Under a robot cleaner, a removable frame must hold the brush roller in and let sills slide past. The owner opens it with fingertips, no tools. Datum: body centre on the floor, +y ahead, mm.

- Chassis plate: z 10 to 12. Its mouth runs from y −7.5 to 36.9, x −80 to 66, and on to x 80 only between y 3 and 31. Two slots, 10.6 wide, y 44.2 to 49.4, at x −44 and 38. Two tongues of the plate, 7 wide, at x −58 and 52, reach into the mouth from its rear edge to y −3.1; under each hangs a screw head, 4.9 across, centred on y −6.6, down to z 7.8.
- Roller: axis y 17, z 19, diameter 39, x −64 to 61; it reaches the floor.
- Its loose bearing block, x −69 to −74, has its foot at z 6.1 and would slide outward.
- A belt case, 30.8 across round the roller's axis, x 66 to 80, hangs to z 3.6.
- A rubber lip 125 long needs a flat land behind the roller.

Stay at least 4 above the floor. Sills up to 8 drag it rearward. 60,000 a year.

Fingertip release and sliding over sills both point to one springy moulding, so it is ABS, injection moulded, with a skin of 1.6 mm.

Front and rear faces slope from the chassis down to z 4.5, and the frame surrounds the belt case too, so a sill meets a ramp first. Two fixed toes go into the front slots; then two latches snap over the mouth's rear edge. Forward driving drags the guard rearward, which pushes the latches further on.

Each latch is an arm 2 thick, 4.8 high and 16 long with a 0.8 barb. Freeing it takes 3 × 2,200 × 3.2 × 0.8/16³ = 4 N at a strain of 0.9%. The front edge of its slot stops each arm at 1.2. A rib 0.1 further ahead catches an arm that tilts, and stiffens the rear rail.

A tab 0.15 outside the bearing block keeps the roller on its drive. Small lugs inside the mouth take the drag. Windows under barbs and toes let the mould form them without slides.

The model, in CadQuery:

```python
"""Roller guard."""

import math
import cadquery as cq

WALL, THIN, RIB = 2, 1.6, 1.5
DRAFT, FINE_DRAFT = 1, 0.6
LEAST_SHUT_OFF = 3
CORNER = WALL / 2  # radius inside a corner between walls
RUN = 0.2
UNDERSIDE = 10
FLOOR = UNDERSIDE + WALL
ROLLER_Y = 17
ROLLER_D = 38
CORE_ENDS = (-64, 61)
ROLLER_Z = ROLLER_D / 2
CAP_T = 3
FELT_T = 2
HOOD_WALL = 1.8
HOOD_LEFT = -80.2
PLATE_X = CORE_ENDS[1] + CAP_T + FELT_T
BLOCK_X = CORE_ENDS[0] - CAP_T - FELT_T
BLOCK_T = 5
MOUTH_Y = (-7.5, 36.9)
BELT_CASE_H = 12.2
BELT_CASE_D, MOUTH_END = 30.8, PLATE_X + BELT_CASE_H + 2.2
GUARD_Z, GUARD_ENDS, GUARD_NOSE, GUARD_LUGS = 4.5, (HOOD_LEFT - HOOD_WALL, MOUTH_END + THIN), MOUTH_Y[1] + 13, (-49, -2, 43.8)
LATCH_X, LATCH_W, LATCH_L, LATCH_T, LATCH_BARB, LATCH_PLAY, LATCH_SWING = (-38, 34), 8, 16, 2, 0.8, 0.25, 1.2  # each frees at about 4 N
TOE_X, TOE_W, TOE_NECK, TOE_REACH = (-44, 38), 10, GUARD_NOSE - 0.7, 2.4  # fixed toes hold the guard's front edge


def oblong(centre, length, width):
    x, y = centre
    return (x - length / 2, x + length / 2, y - width / 2, y + width / 2)


def prism(plan, z0, z1, angle=DRAFT):
    """The rectangle (x0, x1, y0, y1) set at z0 and drawn to z1. It narrows by the draft angle on the way; a negative angle widens it."""
    x0, x1, y0, y1 = plan
    height = abs(z1 - z0)
    if angle < 0:  # drawn back from the wide end
        grow = height * math.tan(math.radians(-angle))
        return prism((x0 - grow, x1 + grow, y0 - grow, y1 + grow), z1, z0, -angle)
    plane = cq.Plane(origin=((x0 + x1) / 2, (y0 + y1) / 2, z0), xDir=(1, 0, 0), normal=(0, 0, math.copysign(1, z1 - z0)))
    return cq.Workplane(plane).rect(x1 - x0, y1 - y0).extrude(height, taper=angle)


def across(points, x0, x1):
    """A side view (y, z) drawn along x."""
    return cq.Workplane("YZ", origin=(x0, 0, 0)).polyline(points).close().extrude(x1 - x0)


def belt_opening(z, x0):
    """Fits round the belt case, which dips through a plate whose top is at z."""
    half = math.sqrt((BELT_CASE_D / 2) ** 2 - (ROLLER_Z - z) ** 2) + 0.4
    return (x0, MOUTH_END - RUN, ROLLER_Y - half, ROLLER_Y + half)


def guard_section(inset):
    low, rear, front = GUARD_Z + inset, MOUTH_Y[0], MOUTH_Y[1]
    nose = [(GUARD_NOSE - 2.7 * inset, UNDERSIDE)] if inset else [(GUARD_NOSE - 0.5, UNDERSIDE - 0.8), (GUARD_NOSE, UNDERSIDE)]
    return [(rear - 7.5 + 2 * inset, UNDERSIDE), (rear - 1.5 + inset / 3, low), (front + 1.5 - inset / 3, low), *nose]


def guard_form(inset):
    left, right = GUARD_ENDS
    return across(guard_section(inset), left - 1, right + 1).intersect(prism((left + inset, right - inset, -30, 60), UNDERSIDE, 0))


def latches():
    """Each latch: its x, and the way from its root to its tip. Both hook over the rear edge of the mouth."""
    return [(x, math.copysign(1, x)) for x in LATCH_X]


def guard_windows():
    """The cavity reaches through these, under the barbs and the toes."""
    edge = MOUTH_Y[0]
    barbs = [(x - LATCH_W / 2 - 0.2, x + LATCH_W / 2 + 0.2, edge - LATCH_BARB - 0.3, edge + LATCH_PLAY - 0.1) for x in LATCH_X]
    toes = [(x - TOE_W / 2 - 0.2, x + TOE_W / 2 + 0.2, TOE_NECK, TOE_NECK + TOE_REACH + 0.3) for x in TOE_X]
    low, high = GUARD_Z - 1.6, FLOOR + 0.1
    return [prism(plan, high, low, -LEAST_SHUT_OFF) for plan in barbs] + [prism(plan, low, high, 0.5) for plan in toes]


def latch_slots():
    edge = MOUTH_Y[0]
    plans = [(*sorted((x - end * LATCH_L, x + end * (LATCH_W / 2 + 1.2))), edge - LATCH_BARB - 0.3, edge + LATCH_PLAY + LATCH_T + LATCH_SWING) for x, end in latches()]
    return [prism(plan, GUARD_Z, GUARD_Z + WALL, 0) for plan in plans]


def make_brush_guard():
    """A closed frame whose ramps also lead a sill past the belt case. Two toes go into the floor in front, then two latches snap in behind.

    Nothing stands under its skid face, and the drag of forward travel pushes the latches shut."""
    floor, top, (rear, front) = GUARD_Z + THIN, UNDERSIDE - 0.3, MOUTH_Y
    tab, arm_y = BLOCK_X - BLOCK_T - 0.15, (rear + LATCH_PLAY, rear + LATCH_PLAY + LATCH_T)
    stop = arm_y[1] + LATCH_SWING
    barb = [(arm_y[1], floor), (rear - LATCH_BARB, floor), (rear - LATCH_BARB, FLOOR + 0.4), (arm_y[0], FLOOR + 2.2), (arm_y[0] + 0.9, FLOOR + 2.2), (arm_y[1] - 0.2, FLOOR), (arm_y[1] - 0.05, top)]
    toe = [(TOE_NECK - WALL, UNDERSIDE), (TOE_NECK + TOE_REACH, UNDERSIDE), (TOE_NECK + TOE_REACH, FLOOR + 1), (TOE_NECK + TOE_REACH - 0.8, FLOOR + 1.7), (TOE_NECK - WALL + 0.1, FLOOR + 1.7)]

    hollow = guard_form(THIN).edges("not >Z").fillet(CORNER)
    for x in TOE_X:  # solid under the toes' slots
        hollow = hollow.cut(prism((x - TOE_W / 2 - 1, x + TOE_W / 2 + 1, GUARD_NOSE - 7, GUARD_NOSE), UNDERSIDE, GUARD_Z, -DRAFT))
    guard = guard_form(0).cut(hollow)
    for plan in ((CORE_ENDS[0] - 1, CORE_ENDS[1] + 1, ROLLER_Y - 15, ROLLER_Y + 15), belt_opening(floor, PLATE_X - 0.4)):
        guard = guard.cut(prism(plan, GUARD_Z, floor + CORNER, 0))
    guard = guard.union(prism((tab - 1.8, tab, ROLLER_Y - 6, ROLLER_Y + 6), floor, 17, FINE_DRAFT))  # keeps the roller on its drive square
    guard = guard.union(prism((CORE_ENDS[0] - 1, MOUTH_END + 0.5, stop + 0.1, stop + 0.1 + RIB), floor, top, FINE_DRAFT))  # stiffens the rear rail, and stops the latches
    for slot in latch_slots():
        guard = guard.cut(slot)
    for x, end in latches():  # a spring arm with a barb; a fingertip reaches it through a notch in the rear ramp
        guard = guard.cut(prism((*sorted((x - end * 9, x + end * (LATCH_W / 2 + 1.2))), rear - 9, rear - 0.5), GUARD_Z, UNDERSIDE, 0))
        spring_arm = (*sorted((x - end * (LATCH_L + 3), x + end * LATCH_W / 2)), *arm_y)
        guard = guard.union(prism(spring_arm, GUARD_Z + 0.4, floor, 0)).union(prism(spring_arm, floor, top, FINE_DRAFT))
        guard = guard.union(across(barb, x - LATCH_W, x + LATCH_W).intersect(prism(oblong((x, rear), LATCH_W, 8), floor, 20, FINE_DRAFT)))
    for x in TOE_X:
        guard = guard.union(across(toe, x - TOE_W, x + TOE_W).intersect(prism(oblong((x, TOE_NECK), TOE_W, 10), UNDERSIDE, 20, FINE_DRAFT)))
    for x in GUARD_LUGS:  # lugs in the mouth take the drag, both ways
        for y in (rear + 0.95, front - 0.95):
            guard = guard.union(prism(oblong((x, y), 7, THIN), floor, FLOOR - 0.6, FINE_DRAFT))
    for window in guard_windows():
        guard = guard.cut(window)
    return guard


result = make_brush_guard()
```
